Needed: the fixed millimetre dial of a depth gauge, read by a short hand that turns once in 20 mm. Its tip sweeps a radius of 13.8 mm.

Take the plane on which the dial's rear face rests as zero. There it lies on the case's rim, 47 mm inside diameter, and on two pillars at (±16.8, 0), tapped M2. A bezel with a 48 mm bore turns round its edge. A pipe of 2.04 mm diameter turns through its centre; the pipe's 3.5 mm hub stays 0.2 below zero. The short hand's hub begins 0.8 above zero.

A second scale ring, 29.6 mm inside diameter, covers everything further out from 1.5 above zero, including screw heads 0.6 high. A spring washer bears on the dial's edge with 4 N. It must stay readable for years under a clear cover. 3,000 a year.

The room under the short hand's hub is 0.8 mm, so the dial is 0.6 mm aluminium sheet, painted white. The scale is engraved 0.3 mm deep and filled black. That is half the thickness, and it can't rub off as a print could.

Twenty marks, one a millimetre, run from radius 12.1 to 13.9 mm, where the hand's tip ends. A thin circle joins them, and every fifth mark is 0.3 mm wide against 0.15 mm for the rest, so the eye finds 5, 10 and 15 mm. Figures are still missing.

The outline is 47.6 mm: it overlaps the case's rim by 0.3 mm all round and clears the turning bezel by 0.2 mm.

The centre hole of 2.6 mm leaves the pipe 0.28 mm all round. Two 2.2 mm holes take M2 screws into the pillars. Their heads end 1.2 mm above zero, below the scale ring that hides them.

The model, in FreeCAD:

```python
"""Inner dial."""

from math import cos, radians, sin
import FreeCAD as App
import Part
from FreeCAD import Vector

SCREW_CLEAR = 2.2
DIAL_D = 47.6
DIAL_T = 0.6
DIAL_BORE = 2.6
TICK_W, TICK_DEPTH = 0.15, 0.3
INNER_R, INNER_TICKS, INNER_TICK_L = 13.9, 20, 1.8


def polar(radius, angle):
    return radius * cos(radians(angle)), radius * sin(radians(angle))


SHORT_PILLARS = [polar(16.8, angle) for angle in (180, 0)]

dial = Part.makeCylinder(DIAL_D / 2, DIAL_T)
dial = dial.cut(Part.makeCylinder(DIAL_BORE / 2, DIAL_T))
for x, y in SHORT_PILLARS:
    dial = dial.cut(Part.makeCylinder(SCREW_CLEAR / 2, DIAL_T, Vector(x, y, 0)))

floor = Vector(0, 0, DIAL_T - TICK_DEPTH)
scale = Part.makeCylinder(INNER_R + TICK_W / 2, TICK_DEPTH, floor).cut(
    Part.makeCylinder(INNER_R - TICK_W / 2, TICK_DEPTH, floor)
)
ticks = []
for i in range(INNER_TICKS):
    width = 2 * TICK_W if i % 5 == 0 else TICK_W
    tick = Part.makeBox(
        INNER_TICK_L, width, TICK_DEPTH, floor + Vector(INNER_R - INNER_TICK_L, -width / 2, 0)
    )
    tick.rotate(Vector(0, 0, 0), Vector(0, 0, 1), i * 360 / INNER_TICKS)
    ticks.append(tick)
scale = scale.multiFuse(ticks).removeSplitter()

result = dial.cut(scale).removeSplitter()
Part.show(result)
```
